In the upper contact of an outdoor fuse cutout, a coil spring with a 19 mm bore presses a copper strip down on the fuse's cap. This pin travels with the strip, stays inside the spring and stops the strip 5.5 mm below its working position once the cap has gone. It is fixed at a 4.1 mm hole in the strip, which is 1.5 mm thick and has a flat 7.5 mm across there. The pin rises through an 8 mm hole in a fixed steel hood, whose top lies 25.5 mm above the strip's upper face when the fuse is in. Below the strip the cap leaves 1.4 mm of room. The stop takes about 40 N, with some shock, in rain and salt air. Make 20,000 a year.

A shoulder rivet answers all of this in one piece. The shank is 7 mm: it stands fully on the strip's 7.5 mm flat and has 0.5 mm of play all round in the hood, because the strip swings rather than slides. Its length is the hood's height plus the travel, 25.5 + 5.5 = 31 mm. The 12 mm head, 1.8 mm thick, overlaps the 8 mm hole by 2 mm all round and lands on the hood.

Below the shoulder a 4 mm tenon passes through the strip and is upset to a head 6.5 mm across and 1 mm thick. That leaves 0.4 mm above the cap. At 40 N the tenon carries about 3 MPa, so shock has ample margin.

The pin is cold headed from 304 wire with a straight tenon about 4.1 mm long, since it then has only round steps and no undercut. The program shows it as riveted in the strip, with the tenon's head formed. Stainless steel keeps it sliding freely outdoors.

CAD program (build123d, mm):

```python
"""Guide pin."""

from build123d import *

BAR_T = 6
LUG_Z = 148
HOOD_T = 2
STRIP_T = 1.5
STRIP_DROP = 28
SOCKET_H = 5.5
DIMPLE_H = 1
WIPE = 5.5  # the cap lifts the strip so far off its stop; play and the flex of the frame take 2.5 of it
GUIDE_D = 7
GUIDE_HEAD_D = 12
GUIDE_HEAD_H = 1.8
TENON_D = 4
TENON_HEAD_D = 6.5
TENON_HEAD_H = 1
UP, DOWN = (Align.CENTER, Align.CENTER, Align.MIN), (Align.CENTER, Align.CENTER, Align.MAX)
LUG_OUT = LUG_Z + BAR_T / 2
HOOD_Z, MOUTH_Z = LUG_OUT + STRIP_T, LUG_OUT - STRIP_DROP
UPPER_TAB_Z = HOOD_Z + HOOD_T
SOCKET_TOP = MOUTH_Z + SOCKET_H + STRIP_T
GUIDE_L = UPPER_TAB_Z + DIMPLE_H + WIPE - SOCKET_TOP

with BuildPart() as pin:
    Cylinder(GUIDE_D / 2, GUIDE_L, align=UP)
    with Locations((0, 0, GUIDE_L)):
        Cylinder(GUIDE_HEAD_D / 2, GUIDE_HEAD_H, align=UP)
    Cylinder(TENON_D / 2, STRIP_T, align=DOWN)
    with Locations((0, 0, -STRIP_T)):
        Cylinder(TENON_HEAD_D / 2, TENON_HEAD_H, align=DOWN)

result = pin.part
```
